Five identical pins carry the rotating pieces on the frame of a vacuum valve's carriage: four guide wheels and one drive link.

Datum is the frame's front face. The frame is 25 mm thick behind it, with a reamed 12 mm hole. In front come a 1 mm gap with a bronze washer, then the wheel or link, 12.3 mm thick, on a bronze bush of 12 mm bore. The pin must hold this stack together with a little end play, and come out for service without damage.

In normal use the link pulls or pushes with up to 3.8 kN across the pin, at the middle of its thickness. In front, a rail passes 16 mm from the pin's axis. Behind the frame 15 mm is free. High vacuum, 150 °C bake, no plating. We use 250 a year.

The pin is a cantilever. The load acts 7.15 mm in front of the frame, so 3.8 kN bends it with 27.2 N·m, which is 162 MPa in an 11.95 mm shank. Strength is ample. Hardness is the reason for aged 17-4PH: the bronze bush needs a hard, ground surface to run on, and soft stainless in a stainless frame tends to gall.

The pin is turned from bar with an 18 mm head, 2.5 mm thick. That covers the bush's end and passes the rail with 7 mm to spare. The stack is 38.3 mm, and the clip groove starts 38.7 mm from the head, so 0.4 mm of end play remains.

The groove is 9 mm at its root and 1.15 mm wide, for a standard E-clip that pulls off sideways. The shank ends 4 mm past the groove's start, with a 1 mm chamfer for entering the bush.

The model, in build123d:

```python
"""Carriage pin.

The head's underside is at z = 0, and z runs backward. With the head against the wheel or link, the frame's front face is at z = 13.3.
"""

from build123d import *

PIN = 12
PIN_PLAY = 0.05
HEAD_D = 18
HEAD_H = 2.5
CLIP_D = 9
CLIP_GROOVE = 1.15
PIN_TAIL = 4
CARRIAGE_GRIP = 38.7
UP = (Align.CENTER, Align.CENTER, Align.MIN)
DOWN = (Align.CENTER, Align.CENTER, Align.MAX)


def tube(outer, inner, z, height):
    with BuildPart() as p:
        with BuildSketch(Plane.XY.offset(z)):
            Circle(outer / 2)
            Circle(inner / 2, mode=Mode.SUBTRACT)
        extrude(amount=height)
    return p.part


def groove(outer, inner, middle, width):
    add(tube(outer, inner, middle - width / 2, width), mode=Mode.SUBTRACT)


def rim(p, d, *heights):
    """The round edges of one diameter at the given heights."""
    return [e for e in p.edges().filter_by(GeomType.CIRCLE)
            if abs(2 * e.radius - d) < 0.001 and any(abs(e.arc_center.Z - z) < 0.001 for z in heights)]


length = CARRIAGE_GRIP + PIN_TAIL
grip = CARRIAGE_GRIP
root = CLIP_D
width = CLIP_GROOVE

with BuildPart() as p:
    Cylinder(HEAD_D / 2, HEAD_H, align=DOWN)
    Cylinder((PIN - PIN_PLAY) / 2, length, align=UP)
    chamfer(rim(p, PIN - PIN_PLAY, length), 1)
    groove(PIN, root, grip + width / 2, width)

result = p.part
```
